To sweep its shots from side to side, a ball launcher's body turns on a fixed base plate, driven by a 22-tooth pinion (module 1.5, 20° pressure angle) that rolls round this fixed gear segment; 2,000 are needed a year. The pinion's axis runs 99 mm from the pan axis and swings 21.5° to each side before a stop, and its teeth occupy 1 to 7 mm above the plate's top. At 68 mm from the pan axis the plate offers two 4 mm dowels, 11.4° to each side of the middle and 5 mm high, and three M4 threads at the middle and 19° to each side; recoil can put 420 N on the teeth, the mesh must need no setting, and grit gets in.

A centre distance of 99 mm with 22 teeth fixes the full circle at 110 teeth, a 5:1 ratio. Only 17 are cut. The last tooth stands 26.2° from the middle, 1.4 pitches beyond the stop; with 15 it would be under half a pitch, and the mesh would still be whole. Flanks touch the pinion only within about 0.9 pitch of the line of centres, and the first missing one would stand 1.2 pitches beyond it. The outermost tooth at each end is thus a spare.

The blank is laser-cut from 5 mm S235. It meets the pinion over 4 mm, so 420 N gives about 420 / (4 × 1.5 × 0.44) = 159 MPa at the tooth root. Hobbing then makes true flanks, each tooth thinned by 0.15 mm for backlash.

One dowel fits a 4.01 mm hole. The other has a slot 4.04 mm wide with 1 mm of run along the dowels' line, which absorbs their spacing error. The laser can't hold these sizes, so it leaves both seats small; the hole is then reamed and the slot milled before hobbing, with an allowance for the zinc. The same two seats hold the blank for hobbing, so the teeth run true to the dowels. The screw holes are 5.5 mm, so the screws only clamp. Zinc plating resists damp grit.

The model, in build123d:

```python
"""Pan sector. Two dowels locate it, on the hobbing fixture and on the base: one in a hole, and one in a slot that takes up the error of their distance."""

import math
from build123d import *

MODULE = 1.5
SECTOR_TEETH = 110
SECTOR_CUT = 17
BACKLASH = 0.15
SECTOR_INNER, SECTOR_T, SECTOR_SCREW_R, SECTOR_SPREAD = 60, 5, 68, 19
DOWEL_D = 4
DOWEL_BORE, DOWEL_SLOT_W, DOWEL_SLOT_RUN = DOWEL_D + 0.01, DOWEL_D + 0.04, 1  # the sector's hole, and its slot along the dowels' line


def polar(r, degrees, centre=(0, 0)):
    return centre[0] + r * math.cos(math.radians(degrees)), centre[1] + r * math.sin(math.radians(degrees))


Z = Vector(0, 0, 1)
SECTOR_HOLES = [polar(SECTOR_SCREW_R, angle) for angle in (-SECTOR_SPREAD, 0, SECTOR_SPREAD)]
DOWEL_HOLES = [Pos(*polar(SECTOR_SCREW_R, way * SECTOR_SPREAD * 0.6)) for way in (-1, 1)]
CLEARANCE = {3: 3.4, 4: 4.5, 5: 5.5, 6: 6.6, 8: 8.5, 10: 10.5}


def bores(seats, d, reach=10):
    """Holes through what lies within reach of each seat."""
    with Locations(*seats):
        Cylinder(d / 2, 2 * reach, mode=Mode.SUBTRACT)


def teeth(count, cut):
    """Involute flanks, tips and roots of cut teeth about +x, out of a wheel of count teeth."""
    pitch, pressure = MODULE * count / 2, math.radians(20)
    base, tip, root = pitch * math.cos(pressure), pitch + MODULE, pitch - 1.25 * MODULE
    involute = lambda angle: math.tan(angle) - angle
    half = lambda r: math.degrees((math.pi * MODULE / 2 - BACKLASH) / (2 * pitch) + involute(pressure) - involute(math.acos(min(base / r, 1))))
    radii, edges = [root + (tip - root) * k / 6 for k in range(7)], []
    for k in range(cut):
        at = (k - (cut - 1) // 2) * 360 / count
        edges += [Edge.make_spline([Vector(polar(r, at + way * half(r))) for r in radii]) for way in (-1, 1)]
        edges.append(Edge.make_three_point_arc(*(polar(tip, at + way * half(tip)) for way in (-1, 0, 1))))
        if k < cut - 1 or cut == count:
            edges.append(Edge.make_three_point_arc(*(polar(root, angle) for angle in (at + half(root), at + 180 / count, at + 360 / count - half(root)))))
    return edges, root, (cut - 1) / 2 * 360 / count + half(root)


def sector_plate(rim, r, span):
    """A fan with three screw holes. rim: its outer edges, which end at radius r, span to each side."""
    with BuildPart() as plate:
        with BuildSketch():
            sides = [Edge.make_line(polar(r, way * span), polar(SECTOR_INNER, way * span)) for way in (-1, 1)]
            add(Face(Wire([*rim, *sides, Edge.make_three_point_arc(*(polar(SECTOR_INNER, way * span) for way in (-1, 0, 1)))])))
            with Locations(*SECTOR_HOLES):
                Circle(CLEARANCE[5] / 2, mode=Mode.SUBTRACT)
        extrude(amount=SECTOR_T, dir=Z)
    return plate.part


with BuildPart() as sector:
    add(sector_plate(*teeth(SECTOR_TEETH, SECTOR_CUT)))
    bores(DOWEL_HOLES[:1], DOWEL_BORE)
    with BuildSketch():
        with Locations(DOWEL_HOLES[1]):
            SlotCenterToCenter(DOWEL_SLOT_RUN, DOWEL_SLOT_W, rotation=90)
    extrude(amount=SECTOR_T, mode=Mode.SUBTRACT)

result = sector.part
```
